Two M2 screws hold a foam tailplane on the head of an aeroplane's fin. Something must spread their force over the foam's top without crushing it, and stay on the tailplane when that is taken off.

Datum: the front screw's axis and the head's top face. x runs aft, heights up, in mm.
- The screws stand at x = 0 and 26 on the centreline, in inserts 3 long in the head. They have cap heads 3.8 across and are 5 long.
- The tailplane has 7.2 mm holes round both screws.
- Its seat for this part is an arc through heights 2.8, 8.4 and 6.4 at x = −12, 20 and 52.
- The leading edge is at x = −15, and the elevator's hinge at x = 58.
- Air load on the tailplane: 5 N, up or down.
- Outdoors, in sun.
- 3,000 a year.

The screws must clamp hard on the head while the foam is only held down. So the part is an arched plate with two wells that reach through the tailplane and stand on the head. The screws press the wells' floors, not the foam.

It is injection-moulded in ASA, which stands sunlight. The plate is 1.5 mm thick, 62 mm long and 26 mm wide, with 10 mm corner radii. It follows the seat's arc and is glued there, so it stays with the tailplane. It spreads 5 N over more than 1,400 mm², about 0.0035 MPa.

Each well is 6.6 mm across at its foot, with room in the 7.2 mm hole. Its 4.2 mm bore takes the 3.8 mm head. The floor is 1.5 mm thick, so a 5 mm screw reaches 3.5 mm into the head and fills the insert. The wells widen upward by 1° a side for release.

CAD program (build123d, mm):

```python
"""Stabiliser cover. Its two wells reach down to the fin's head, so the screws don't crush the foam.

The brief's datum, the front screw's axis and the head's top face, lies here at x = 658 and z = 109.
"""

from build123d import *

DRAFT = 1
M2_CLEAR = 2.2
COVER_X, COVER_W, COVER_SEAT, COVER_T = (647, 709), 26, (111.8, 117.4, 115.4), 1.5
STAB_SCREWS, WELL_D, WELL_OD = (658, 684), 4.2, 6.6
HEAD_TOP = 109


def bow(ends, heights, rise, y0, y1, draft=0):
    """All between an arc in x and z and the same arc, or another, further up; drawn across from y0 to y1."""
    stations = (ends[0], sum(ends) / 2, ends[1])
    low = list(zip(stations, heights))
    high = list(zip(stations, rise if isinstance(rise, tuple) else [h + rise for h in heights]))
    with BuildPart() as tool:
        with BuildSketch(Plane.XZ.offset(-y0)):
            with BuildLine():
                ThreePointArc(*low)
                Line(low[2], high[2])
                ThreePointArc(*high)
                Line(high[0], low[0])
            make_face()
        extrude(amount=y0 - y1, taper=draft)
    return tool.part


def cover_plan(grow=0):
    with BuildPart() as tool:
        with BuildSketch(Plane.XY.offset(HEAD_TOP - 5)):
            with Locations((sum(COVER_X) / 2, 0)):
                RectangleRounded(COVER_X[1] - COVER_X[0] + 2 * grow, COVER_W + 2 * grow, 10 + grow)
        extrude(amount=25)
    return tool.part


def cover_bow(rise, lift=0):
    return bow((COVER_X[0] - 1, COVER_X[1] + 1), [z + lift for z in COVER_SEAT], rise, -COVER_W, COVER_W)


with BuildPart() as cover:
    with BuildSketch(Plane.XY.offset(HEAD_TOP)):
        with Locations(*((x, 0) for x in STAB_SCREWS)):
            Circle(WELL_OD / 2)
    extrude(amount=12, taper=-DRAFT)
    add(cover_bow(12, COVER_T / 2), mode=Mode.SUBTRACT)
    add(cover_bow(COVER_T) & cover_plan())
    with BuildSketch(Plane.XY.offset(HEAD_TOP + COVER_T)):
        with Locations(*((x, 0) for x in STAB_SCREWS)):
            Circle(WELL_D / 2)
    extrude(amount=12, taper=-DRAFT, mode=Mode.SUBTRACT)
    with Locations(*((x, 0, HEAD_TOP) for x in STAB_SCREWS)):
        Cylinder(M2_CLEAR / 2, 4 * COVER_T, mode=Mode.SUBTRACT)

result = cover.part
```
